A bench machine for winding wire has its mechanics on a deck, which stands on four of these posts above the table. The two plates must lie 80 mm apart, within 0.2 mm.

- Below: the table, 15 mm steel with M8 threads right through, on a rectangle of 400 x 250 mm. Nothing may stick out under it.
- Above: the deck, 15 mm aluminium with 9 mm holes. M8 x 20 cap screws go in from the top, and their heads rest 6.6 mm above the deck's underside.

For service, those four screws come out and the deck is lifted off with everything on it. The posts must then stay in the table.

The deck weighs about 22 kg with all that it carries and a full coil. A snagged wire pulls with 200 N along the 400 mm side, up to 193 mm above the table. The place is dry, with wire dust. We need 200 posts a year.

The post has to hold two plates 80 mm apart and stay behind when the upper one is lifted off. So it has a stud of its own below and a thread above.

- **Stock.** Free-cutting hexagon bar, 18 mm across flats, is sawn, turned and blackened. The hexagon takes a spanner with no milling.
- **Stud.** M8 x 12 mm, so it ends 3 mm inside the 15 mm table. A 2.5 mm undercut lets the shoulder sit flat.
- **Shoulder.** A quarter of the pull is 50 N; at 80 mm that makes 4 N m at the foot. A clamping force of 4 N m / 8.8 mm = 455 N keeps the post from tipping over the rim of its 17.6 mm end face. A tightened M8 gives several times that.
- **Upper thread.** M8, 16 mm deep. The deck screw reaches 20 - 6.6 = 13.4 mm into it and can't bottom.
- **Ends.** 1.6 mm chamfers take the corners off the hexagon.

CAD program (CadQuery, mm):

```python
"""Deck post."""

import math

import cadquery as cq

G_EIGHTH, G_QUARTER = 9.73, 13.16
PITCH = {2: 0.4, 3: 0.5, 4: 0.7, 5: 0.8, 6: 1, 8: 1.25, 10: 1.5, 20: 1.5, G_EIGHTH: 0.907, G_QUARTER: 1.337}  # M20: gland thread, EN 60423
RELIEF = {5: (3.8, 2), 6: (4.6, 2), 8: (6.2, 2.5), 10: (7.8, 3), 30: (27.7, 3)}  # thread undercut: diameter, width
LEAD_IN = {5: 0.6, 6: 0.8, 8: 1, 10: 1, 30: 1}  # chamfer at a thread's start
post_h = 80
post_af = 18
post_stud = 12


def tapped(piece, d, depth):
    """A blind thread in the top face, with its core hole three pitches deeper."""
    core = round(d - PITCH[d], 1)
    return piece.faces(">Z").workplane(origin=(0, 0, 0)).cboreHole(core, d, depth, depth + 3 * PITCH[d])


def hexagon(af, height):
    return cq.Workplane("XY").polygon(6, af / math.cos(math.radians(30))).extrude(height)


af = post_af
height = post_h
d = 8
stud = post_stud

root, relief = RELIEF[d]
body = (
    cq.Workplane("XY")
    .circle(0.6 * af)
    .extrude(height)
    .edges("%CIRCLE")
    .chamfer(0.1 * af + 0.2)  # takes the corners off the hexagon
    .intersect(hexagon(af, height))
)
threaded_stud = (
    cq.Workplane("XY", origin=(0, 0, -stud))
    .circle(d / 2)
    .extrude(stud - relief)
    .faces("<Z")
    .edges()
    .chamfer(LEAD_IN[d])
    .faces(">Z")
    .workplane(origin=(0, 0, 0))
    .circle(root / 2)
    .extrude(relief)
)

result = tapped(body.union(threaded_stud), d, 2 * d)
```
